Background: the tilting camera of a small drone has a housing split at mid-height into two halves. Its front is open, and this part finishes it round the lens. Distances run forward from the tilt axis.
- Housing: 17.6 wide and 12.2 high up to a shoulder at 5.2 mm. From there a neck 15.6 x 10.2 mm runs to 7.0 mm.
- The two screws that join the halves sit behind the tilt axis, so the front of the joint needs holding.
- Lens: barrel 6 mm across, centred, its front at 8.0 mm. It must not be the first thing to touch a table or a wall.
- The camera turns from level to 60° down between fork arms whose inner faces are 12.8 mm either side of the centre. The drone's nose is 11 mm above the axis.
- 500,000 pieces a year, for dry use.

The bezel is a shallow ABS cap, moulded with its draw along the lens. A pocket 1.8 mm deep and 15.75 x 10.35 mm slips over the neck with 0.15 mm of play. As the neck belongs to both halves, the glued cap also keeps the front of the split closed.

Outside it measures 18 x 12.6 mm at the shoulder, 0.2 mm proud of the housing on every side, so small mismatches between the halves don't show as a step. The corner of its face is under 10.7 mm from the tilt axis and clears the nose.

The face lies at 8.6 mm, which leaves the lens 0.6 mm behind it. The hole is 6.25 mm for the 6 mm barrel. Round it I leave a ring 7.8 mm across and sink the field outside by 0.55 mm; the floor there is still 1.05 mm thick.

CAD program (CadQuery, mm):

```python
"""Camera bezel."""

import cadquery as cq

THIN = 1.0  # the neck's step in from the housing, on each side
DRAFT = 1.0
PLAY = 0.25  # moulded running fits, on the diameter
CAMERA_HALF_W = 8.8
CAMERA_HALF_H = 6.1
CAMERA_FACE = -8.6
CAMERA_NECK = -7
CAMERA_SHOULDER = -5.2
LENS_D = 6

outline = (
    cq.Sketch()
    .rect(2 * CAMERA_HALF_W + 0.4, 2 * CAMERA_HALF_H + 0.4)
    .vertices()
    .fillet(1.3)
)
bezel = (
    cq.Workplane("XZ", origin=(0, CAMERA_SHOULDER, 0))
    .placeSketch(outline)
    .extrude(CAMERA_SHOULDER - CAMERA_FACE, taper=DRAFT)
)

neck = (
    cq.Workplane("XZ", origin=(0, CAMERA_SHOULDER, 0))
    .rect(2 * (CAMERA_HALF_W - THIN) + 0.15, 2 * (CAMERA_HALF_H - THIN) + 0.15)
    .extrude(CAMERA_SHOULDER - CAMERA_NECK)
)

face = cq.Workplane("XZ", origin=(0, CAMERA_FACE, 0))
# sunken field round the lens ring
field = (
    cq.Sketch()
    .rect(2 * CAMERA_HALF_W - 3.6, 2 * CAMERA_HALF_H - 2.6)
    .vertices()
    .fillet(0.9)
    .reset()
    .circle(LENS_D / 2 + 0.9, mode="s")
)
sunken = face.placeSketch(field).extrude(-0.55)
lens = face.circle((LENS_D + PLAY) / 2).extrude(-3)

result = bezel.cut(neck).cut(sunken).cut(lens)
```
